This part closes the back of an underwater zoom camera's dry tube and carries the works inside. Datum: tube axis and end face.

- Tube: 76 mm outside. The mouth is 71.2 mm for 7 mm, then a 70 mm H8 seal bore to 22 mm deep. Radial M3 screws sit 4.5 mm from the end at 90 (top), 210 and 330 degrees; their holes are wet.
- 10 bar outside.
- Works: a sled reaching 156 mm forward with about 0.3 kg on it, held by two M3 screws 10 mm to each side and 13 mm below the axis.
- Must take one M10 cable penetrator (16 across flats), two M8 aerial sockets (13 across flats) and an M6 vent plug for vacuum tests.
- Room behind: up to 100 mm across.
- Sea water; 30 a year.

As a plug with a flange, the cap is pressed home by the depth itself: 10 bar on a 70 mm bore is 3.8 kN onto the tube's end. The screws only hold it at the surface. It is turned from 6061-T6, then milled, tapped and anodised.

The plug is 20 mm long and 69.9 mm wide, with two grooves for 2 mm O-rings squeezed 20%. The wall is 16.5 mm thick. Bending gives only 1.24 x (35 / 16.5)² = 6 MPa, and the blind M3 threads for the sled still leave 7 mm of metal. The flange is 94 mm across and 8 thick.

The penetrator sits on the axis, with the aerial sockets 20 mm to each side, so the hexagons' corners clear by 3 mm. The vent goes high on one side, about midway between the top screw and the next. Those screw holes reach 9.5 mm inward and are wet, so a vent in line with one could leak.

The model, in build123d:

```python
"""Camera cap."""

import math
from build123d import *

Z = Vector(0, 0, 1)
SIDES = (1, -1)
PITCH = {2.5: 0.45, 3: 0.5, 4: 0.7, 5: 0.8, 6: 1, 8: 1.25, 10: 1.5, 16: 1.5}
SPIGOT_L, SPIGOT_PLAY, GROOVES, GROOVE_W, GROOVE_DEPTH = 20, 0.1, (10, 14.5), 2.7, 1.6
CAP_FLOOR, CAP_RIM, CAP_SCREW_Z, CAP_SCREW_ANGLES, CAP_THREAD = 8.5, 4, 4.5, (90, 210, 330), 7.5
LEAD_IN = (0.6, 1.6)  # 20 degrees
RELIEF_L = 7  # a tube's mouth is 0.4 wider than the free O-rings, which pass the screw holes untouched and meet the lead-in behind them
PENETRATOR_M = 10
SIGNAL_SOCKET = (8, 13, 7)
VENT_M = 6
CAMERA_BORE = 70
CAMERA_CAP_D = 94
CAMERA_CAP_T = 8
AERIAL_SOCKETS, CAMERA_VENT = [(-20 * s, 0) for s in SIDES], (-22, 15)  # the vent lies between two of the cap's screws, whose holes are wet
SLED_SCREW = (10, -13)


def seat(at, way=Z, x=None):
    """A place whose z points along way."""
    return Plane(origin=at, z_dir=way, x_dir=x).location


def polar(r, angle, z=0):
    return Vector(r * math.cos(math.radians(angle)), r * math.sin(math.radians(angle)), z)


def outline(corners):
    """A face from corners (x, y) or (x, y, radius)."""
    runs = []
    for before, corner, after in zip(corners[-1:] + corners[:-1], corners, corners[1:] + corners[:1]):
        p = Vector(*corner[:2])
        if len(corner) == 2:
            runs.append([p])
            continue
        a, b = ((Vector(*q[:2]) - p).normalized() for q in (before, after))
        half, r = math.acos(a.dot(b)) / 2, corner[2]
        runs.append([p + a * (r / math.tan(half)), p + (a + b).normalized() * (r / math.sin(half) - r), p + b * (r / math.tan(half))])
    edges = []
    for run, following in zip(runs, runs[1:] + runs[:1]):
        edges += [Edge.make_three_point_arc(*run)] if len(run) == 3 else []
        edges.append(Edge.make_line(run[-1], following[0]))
    return Face(Wire(edges))


def turned(profile, mode=Mode.ADD, plane=Plane.XZ):
    """Revolves corners (r, z) about z."""
    revolve(plane * outline(list(profile)), Axis(plane.origin, plane.y_dir), mode=mode)


def bosses(spots, way, d, length, mode=Mode.ADD):
    with Locations(*(seat(at, way) for at in spots)):
        Cylinder(d / 2, length, align=(Align.CENTER, Align.CENTER, Align.MIN), mode=mode)


def holes(spots, way, d, depth):
    bosses(spots, way, d, depth, Mode.SUBTRACT)


def tapped(spots, way, size, depth):
    """Blind tapped holes, drilled four pitches deeper than the thread."""
    holes(spots, way, size, depth)
    holes(spots, way, size - PITCH[size], depth + 4 * PITCH[size])


def spigot(bore, grooves=True):
    """Corners (r, z) of a cap's plug, from its tip up to the tube's end face at z = 0."""
    r, root = (bore - SPIGOT_PLAY) / 2, bore / 2 - GROOVE_DEPTH
    corners = [(r - LEAD_IN[0], -SPIGOT_L), (r, LEAD_IN[1] - SPIGOT_L)]
    for z in GROOVES[::-1] if grooves else ():
        corners += [(r, -z - GROOVE_W), (root, -z - GROOVE_W), (root, -z), (r, -z)]
    return corners + [(r, -RELIEF_L - 0.4), (r + LEAD_IN[0], 0.2 - RELIEF_L), (r + LEAD_IN[0], 0)]


def cap_screw_spots(bore):
    """Where each radial screw enters a plug's shoulder, and its way in."""
    return [(polar(bore / 2 + LEAD_IN[0], angle, -CAP_SCREW_Z), polar(-1, angle)) for angle in CAP_SCREW_ANGLES]


def cap(d, bore, thickness):
    """z points out of the tube, y up."""
    turned([(0, -CAP_FLOOR), (bore / 2 - CAP_RIM, -CAP_FLOOR), (bore / 2 - CAP_RIM, -SPIGOT_L), *spigot(bore), (d / 2, 0), (d / 2, thickness - 1), (d / 2 - 1, thickness), (0, thickness)])
    for at, way in cap_screw_spots(bore):
        tapped([at], way, 3, CAP_THREAD)


with BuildPart() as part:
    cap(CAMERA_CAP_D, CAMERA_BORE, CAMERA_CAP_T)
    holes([(0, 0, CAMERA_CAP_T)], -Z, PENETRATOR_M, SPIGOT_L)
    holes([(x, y, CAMERA_CAP_T) for x, y in AERIAL_SOCKETS], -Z, SIGNAL_SOCKET[0], SPIGOT_L)
    holes([(*CAMERA_VENT, CAMERA_CAP_T)], -Z, VENT_M, SPIGOT_L)
    tapped([(s * SLED_SCREW[0], SLED_SCREW[1], -CAP_FLOOR) for s in SIDES], Z, 3, CAP_THREAD)

result = part.part
```
